This is the body of a 17.5 N m servo motor, sealed to IP65: it carries 60 N m from the stator to the front shield and sheds about 350 W into still air, and 1,500 are needed a year. Measured from the shaft axis (x across, y up) and the front face (z = 0), shields with spigots 167.95 mm across and 6.5 long close both ends, 264 apart, held by M8 tie bolts at (±57.5, ±78) and each clocked by a 4 mm dowel at (0, -89); the stator, 167.85 across with a 6.2 mm notch underneath, is bonded in from z = 41 to 191; and M12 screws in the front flange, 192 square, need 11.5 mm round (±76, ±76). On top, a 38 mm wide lead elbow stands round z = 239 on M4 screws at x = ±15, z = 252.2 and x = 0, z = 207, an insulating bush of 16.8 mm passes the leads at z = 243, an M4 earth screw stands inside the elbow at x = 0, z = 228.5, and an M8 lifting eye is wanted.

Everything that runs the full length is extruded in 6063: ribs, four 9 mm bolt channels and the corner reliefs for the M12 heads. That leaves the ends, the bore, the elbow's seat and some holes to machine.

The section is 190 mm square, just inside the flange. Most grooves are 8 mm deep. The outer two on each half of the sides are only 3.5, which leaves 4 mm of wall beside the eye's thread.

The bore is extruded at 166 mm and opened to 168 from both ends. The metal left between forms the stator's shoulder at z = 191, with an undercut so that a sharp sheet edge seats. Three pin holes underneath meet the stator's notch, and a fourth lies just ahead of the core.

The elbow stands in a pocket 0.8 mm deep, kept free of paint, which locates and earths it. The lead hole is 17 mm, with a 20 mm seat for the bush's flange.

The model, in CadQuery:

```python
"""Housing, with z = 0 at its front face. The stations along the shaft, such as LEAD_AT, count from the flange's mounting face, 17 ahead of that."""

import cadquery as cq

PIN_GRIP = 0.02  # dowel holes are reamed under size
LEAD_IN = 1  # chamfer at bores that take an O-ring or a bearing
COARSE = {2.5: 0.45, 3: 0.5, 4: 0.7, 5: 0.8, 8: 1.25, 12: 1.75}  # ISO 261 pitches
CLEARANCE = {2.5: 2.9, 3: 3.4, 4: 4.5, 5: 5.5, 8: 9}  # ISO 273 holes
FLANGE_T = 17
HOUSING, HOUSING_L = 190, 264
HOUSING_AT = FLANGE_T
STRIP_W = 56
RIBS, RIB_PITCH, RIB_TIP, RIB_TIP_R = 4, 9, 3, 1
GROOVE_DEPTH, GROOVE_FLOOR_W = 8, 5
SIDE_GROOVE_DEPTHS = [GROOVE_DEPTH, GROOVE_DEPTH, 3.5, 3.5]  # the outer ones leave a wall of half its diameter beside the eye's thread
RELIEF_AT = STRIP_W / 2 + RIBS * RIB_PITCH + 0.5  # outer flank of the last rib
RELIEF_R = 11.5  # room for an M12 head on the fixing hole
EXTRUDED_BORE, HOUSING_BORE = 166, 168
SPIGOT_L = 6.5
TIE_X = 57.5
TIE_Y = 78
TIE_SPOTS = [(sx * TIE_X, sy * TIE_Y) for sy in (1, -1) for sx in (1, -1)]
EYE_X, EYE_AT, SPARE_AT = 83.5, 165.5, 78.5  # the eye's ring turns 1 clear of the last rib
EYE_SEAT_D, EYE_SEAT_DEPTH, EYE_THREAD = 21, 0.3, 16
BARE_SEAT_DEPTH, BARE_SEAT_PLAY, BARE_SEAT_R = 0.8, 0.5, 3.5  # an unpainted pocket locates and earths the elbow, and holds its gasket
BARE_SEAT_HEIGHT = HOUSING / 2 - BARE_SEAT_DEPTH
LEAD_AT = 260
LEAD_HOLE_D = 17
LEAD_SEAT_D = 20
LEAD_SEAT_DEPTH = 1.5
EARTH_AT = 245.5  # the earth screw stands on the bare seat, inside the elbow
PIN_D = 6
PINS_AT = (70, 133, 196)
STOP_X = -10
STOP_GAP = 0.3
SHIELD_DOWEL_SPOT = (0, -89)
HOUSING_DOWEL_DEPTH = 8
CORE_AT = 58
CORE_L = 150
DOWEL_D = 4
ELBOW_AT = 256
ELBOW_FRONT = -21
ELBOW_BACK = 17.5
ELBOW_W = 38
ELBOW_THREAD = 7.7
TOE_END = -38.5
TOE_W = 14
TOE_R = 5
ELBOW_SCREWS = [(13.2, 15), (13.2, -15), (-32, 0)]


def outline(points):
    """A sketch through (x, y) corners; a third number rounds that corner."""
    corners = [p[:2] for p in points]
    sketch = cq.Sketch().polygon(corners + corners[:1])
    for x, y, *radius in points:
        if radius:
            sketch = sketch.reset().vertices(cq.selectors.NearestToPointSelector((x, y, 0))).fillet(radius[0])
    return sketch.reset()


def both_sides(half):
    """The corners of an outline that is symmetric about x, from those on one side."""
    return half + [(x, -y, *radius) for x, y, *radius in half[::-1]]


def turned(points):
    """A round piece, from the (radius, z) corners of its half section."""
    return cq.Workplane("XZ").polyline(points).close().revolve(360, (0, 0, 0), (0, 1, 0))


def drilled_depth(size, thread):
    """A blind hole is drilled two and a half pitches past its thread."""
    return thread + 2.5 * COARSE[size]


def tapped_hole(size, thread):
    """A blind tapped hole, down from z = 0: the thread at its major diameter, then the tap drill with its 140 degree point."""
    core, depth = (size - COARSE[size]) / 2, drilled_depth(size, thread)
    return turned([(0, 0), (size / 2, 0), (size / 2, -thread), (core, -thread), (core, -depth), (0, -depth - 0.364 * core)])


GROOVE_W = RIB_PITCH - RIB_TIP


def rib_groove(depth):
    top, corner_r = HOUSING / 2, GROOVE_FLOOR_W / 2 - 0.3
    return outline([(top, -GROOVE_W / 2), (top, GROOVE_W / 2), (top - depth, GROOVE_FLOOR_W / 2, corner_r), (top - depth, -GROOVE_FLOOR_W / 2, corner_r)])


def turn_about_z(angle):
    return cq.Location((0, 0, 0), (0, 0, 1), angle)


def extrusion():
    """The extruded section: a strip and eight ribs a side, relieved corners, the bore and four bolt channels."""
    top = HOUSING / 2
    relief = outline([(RELIEF_AT, RELIEF_AT, RELIEF_R), (HOUSING, RELIEF_AT), (HOUSING, HOUSING), (RELIEF_AT, HOUSING)])
    channels = [relief.moved(turn_about_z(angle)) for angle in (0, 90, 180, 270)]
    for turn, depths in ((0, SIDE_GROOVE_DEPTHS), (90, [GROOVE_DEPTH] * RIBS)):
        for k, depth in enumerate(depths):
            middle = STRIP_W / 2 + 0.5 + GROOVE_W / 2 + k * RIB_PITCH
            groove = rib_groove(depth)
            for angle in (turn, turn + 180):
                for y in (middle, -middle):
                    channels.append(groove.moved(turn_about_z(angle) * cq.Location((0, y, 0))))
    return (
        cq.Workplane("XY")
        .rect(HOUSING, HOUSING)
        .extrude(HOUSING_L)
        .cut(cq.Workplane("XY").placeSketch(*channels).extrude(HOUSING_L))
        .edges("|Z")
        .filter(lambda e: max(abs(e.Center().x), abs(e.Center().y)) > top - 0.01)
        .fillet(RIB_TIP_R)
        .cut(cq.Workplane("XY").circle(EXTRUDED_BORE / 2).extrude(HOUSING_L))
        .cut(cq.Workplane("XY").pushPoints(TIE_SPOTS).circle(CLEARANCE[8] / 2).extrude(HOUSING_L))
    )


STATOR_SHOULDER = CORE_AT + CORE_L - HOUSING_AT
UNDERCUT, UNDERCUT_L = 0.3, 2.5  # lets a lamination's sharp edge reach its shoulder
HOUSING_FRONT_BORE = [(HOUSING_BORE / 2 + LEAD_IN, 0), (HOUSING_BORE / 2, LEAD_IN), (HOUSING_BORE / 2, STATOR_SHOULDER - UNDERCUT_L), (HOUSING_BORE / 2 + UNDERCUT, STATOR_SHOULDER - UNDERCUT_L + 1),
                      (HOUSING_BORE / 2 + UNDERCUT, STATOR_SHOULDER), (EXTRUDED_BORE / 2 - 1, STATOR_SHOULDER)]
HOUSING_REAR_BORE = [(HOUSING_BORE / 2 + LEAD_IN, HOUSING_L), (HOUSING_BORE / 2, HOUSING_L - LEAD_IN), (HOUSING_BORE / 2, HOUSING_L - SPIGOT_L - 1), (EXTRUDED_BORE / 2 - 1, HOUSING_L - SPIGOT_L - 1)]


def on_top(x, height, station):
    """A plane on the housing, with its z pointing up."""
    return cq.Plane((x, height, station - HOUSING_AT), (1, 0, 0), (0, 1, 0))


PIN_PLACES = [on_top(0, -HOUSING / 2, station) for station in PINS_AT]
STOP_PLACE = on_top(STOP_X, -HOUSING / 2, CORE_AT - STOP_GAP - PIN_D / 2)


def bored(contour):
    """The piece that a boring tool takes out along that contour."""
    return turned([(0, contour[0][1]), *contour, (0, contour[-1][1])])


def elbow_seat():
    """The outline of the elbow's body and toe, with play, as a cutter leaves it."""
    back, front, tip = ELBOW_BACK + BARE_SEAT_PLAY, ELBOW_FRONT - BARE_SEAT_R / 2, TOE_END - BARE_SEAT_PLAY
    side, toe = ELBOW_W / 2 + BARE_SEAT_PLAY, TOE_W / 2 + BARE_SEAT_PLAY
    return outline(both_sides([(back, side, BARE_SEAT_R), (front, side, BARE_SEAT_R), (front, toe, BARE_SEAT_R), (tip, toe, TOE_R)]))


ELBOW_SEAT_PLANE = cq.Plane((0, BARE_SEAT_HEIGHT, ELBOW_AT - HOUSING_AT), (0, 0, 1), (0, 1, 0))

housing = extrusion().cut(bored(HOUSING_FRONT_BORE)).cut(bored(HOUSING_REAR_BORE))
housing = housing.cut(cq.Workplane(ELBOW_SEAT_PLANE).placeSketch(elbow_seat()).extrude(BARE_SEAT_DEPTH))

lead_place = on_top(0, BARE_SEAT_HEIGHT, LEAD_AT)
housing = housing.cut(cq.Workplane(lead_place).circle(LEAD_HOLE_D / 2).extrude(-20))
housing = housing.cut(cq.Workplane(lead_place).circle(LEAD_SEAT_D / 2).extrude(-LEAD_SEAT_DEPTH))

small_hole = tapped_hole(4, ELBOW_THREAD).val()
for place in [on_top(0, BARE_SEAT_HEIGHT, EARTH_AT)] + [on_top(y, BARE_SEAT_HEIGHT, ELBOW_AT + x) for x, y in ELBOW_SCREWS]:
    housing = housing.cut(cq.Workplane(obj=small_hole.moved(place.location)))

housing = housing.cut(cq.Workplane(on_top(EYE_X, RELIEF_AT - EYE_SEAT_DEPTH, EYE_AT)).circle(EYE_SEAT_D / 2).extrude(RELIEF_R))
eye_hole = tapped_hole(8, EYE_THREAD).val()
for place in (on_top(EYE_X, RELIEF_AT, EYE_AT), on_top(-EYE_X, RELIEF_AT, SPARE_AT)):
    housing = housing.cut(cq.Workplane(obj=eye_hole.moved(place.location)))

for place in (*PIN_PLACES, STOP_PLACE):
    housing = housing.cut(cq.Workplane(place).circle((PIN_D - PIN_GRIP) / 2).extrude(20))

for z in (0, HOUSING_L - HOUSING_DOWEL_DEPTH):
    housing = housing.cut(cq.Workplane("XY", origin=(*SHIELD_DOWEL_SPOT, z)).circle((DOWEL_D - PIN_GRIP) / 2).extrude(HOUSING_DOWEL_DEPTH))

result = housing
```
